A pool cleaner looks for walls by infrared through a slot in its nose, and this part closes the slot and holds the sensor board behind it, 3 m under water. From the centre of the board's front face, the slot is 8.5 by 51.5 mm and centred at the same height in a 2.8 mm shell, whose outside lies 38.8 mm ahead at 17 mm below, 27.9 mm at 6 mm above and 10.9 mm at 31 mm above. The board is 20 by 52 by 1.6 mm, with the emitter 10.5 mm and the receiver 20 mm above its centre; a soft light hood round them has a flange 19 mm wide and 6 mm high that needs support from below, stray light must not travel through the window from one to the other, and 30,000 are needed a year.

The part has to pass infrared and take knocks, so it is moulded in smoked polycarbonate.

Window and board holder are one piece. A raised strip fills the shell's slot and ends 0.1 mm below the nose's surface. Behind it a cup, 25 by 57 mm at its back, lies against the inside of the shell, which gives a broad face for bonding.

The board goes in from behind against a narrow ledge. The cup runs on 6 mm behind it, so resin can be poured in to seal the board and its cable.

A shallow groove, 0.6 mm deep, crosses the window's front between receiver and emitter. Behind it the plastic is still almost 4 mm thick, so some light can pass inside the window from one to the other; that needs a test. Two small ribs inside the cup support the hood's flange.

CAD program (CadQuery, mm):

```python
"""Nose window. The smoked window in the nose, with the cup that holds the sensor board.
X to the robot's right, y forward, z up; the centre of the board's front face is at (0, 126.6, 159)."""

import math
import cadquery as cq

DRAFT = 0.7
SIDES = (1, -1)
PLANS = [(80, 133.4, 139.6, 169.6, 168.6), (120, 132.8, 139, 168.6, 167.4), (142, 132.4, 137.8, 165.4, 163), (165, 132, 135.2, 154.5, 149.5),
         (190, 131.6, 133.2, 137.5, 129), (215, 131.2, 131.4, 117.5, 103), (248, 130.6, 129.6, 90.5, 63)]
CORNER_R = 15
SHELL_WALL = 2.8
WINDOW_Z, WINDOW_W, WINDOW_H, WINDOW_BACK = 159, 8, 51, 119
EYE_Z, BEAM_Z, HOOD_FLANGE = 179, 169.5, 6  # the infrared receiver and emitter behind the window, and the height of their hood's flange
BOARD_T = 1.6
SENSOR_BOARD = (20, 52)
SENSOR_Y = 125


def oblong(w, l, r):
    sketch = cq.Sketch().rect(w, l)
    return sketch.vertices().fillet(r) if r > 0 else sketch


def forward(x, y, z):
    """The workplane of a piece whose own z points forward."""
    return cq.Workplane(cq.Plane(origin=(x, y, z), xDir=(1, 0, 0), normal=(0, 1, 0)))


def slab(x, z, w, l, r, y0, y1, draft=DRAFT):
    """A block with round corners, centred on (x, z): w by l at y0, narrower toward y1."""
    lean = abs(y1 - y0) * math.tan(math.radians(draft))
    end = oblong(w - 2 * lean, l - 2 * lean, max(r - lean, 0.3) if r else 0)
    return (
        forward(x, y0, z)
        .placeSketch(oblong(w, l, r), end.moved(cq.Location((0, 0, y1 - y0))))
        .loft(ruled=True)
    )


def outward(points, k):
    """The normal of a side profile (y, z) at its point k."""
    a, p, b = (cq.Vector(0, *points[min(max(i, 0), len(points) - 1)]) for i in (k - 1, k, k + 1))
    way = sum((v.normalized() for v in (p - a, b - p) if v.Length > 0), cq.Vector()).normalized()
    return cq.Vector(0, -way.z, way.y)


def walls(inset):
    """All that lies inside the nose and the shoulders."""
    sections, nose_line = [], [(row[3], row[0]) for row in reversed(PLANS)]
    for k, (z, tail_x, nose_x, middle_y, corner_y) in enumerate(PLANS):
        back = inset / outward(nose_line, len(PLANS) - 1 - k).y
        tail_x, nose_x, middle_y, corner_y = tail_x - inset, nose_x - inset, middle_y - back, corner_y - back
        plan = (
            cq.Workplane("XY", origin=(0, 0, z))
            .moveTo(-nose_x, corner_y)
            .lineTo(-tail_x, -200)
            .lineTo(tail_x, -200)
            .lineTo(nose_x, corner_y)
            .threePointArc((0, middle_y), (-nose_x, corner_y))
            .wire()
            .val()
        )
        sections.append(plan.fillet2D(CORNER_R - inset, [v for v in plan.Vertices() if v.Y > 0]))
    return cq.Workplane(obj=cq.Solid.makeLoft(sections))


def window_slot(play, y0, y1, draft=0):
    return slab(0, WINDOW_Z, WINDOW_W + 2 * play, WINDOW_H + 2 * play, WINDOW_W / 2 + play - 0.3, y0, y1, draft)


def window_room():
    w, h = SENSOR_BOARD
    room = slab(0, WINDOW_Z, w - 0.8, h - 0.8, 1, SENSOR_Y, 175).intersect(walls(SHELL_WALL + 1.8))
    for side in SIDES:  # two ribs carry the hood's flange
        room = room.cut(slab(side * (w / 2 - 0.4), BEAM_Z - HOOD_FLANGE / 2 - 0.85, 2.8, 1.5, 0, SENSOR_Y, 175, -DRAFT))
    return room.union(slab(0, WINDOW_Z, w + 0.6, h + 0.6, 1, WINDOW_BACK - 1, SENSOR_Y + BOARD_T))


w, h = SENSOR_BOARD
seam = slab(0, (EYE_Z + BEAM_Z) / 2, 12, 0.6, 0, 135, 160, -DRAFT).cut(walls(0.7))  # the seam under the eye
window = (
    slab(0, WINDOW_Z, w + 5, h + 5, 3, WINDOW_BACK, 175)
    .intersect(walls(SHELL_WALL + 0.1))
    .union(window_slot(0.25, 125, 180, 0.5).intersect(walls(0.1)))
    .cut(window_room())
    .cut(seam)
)

result = window
```
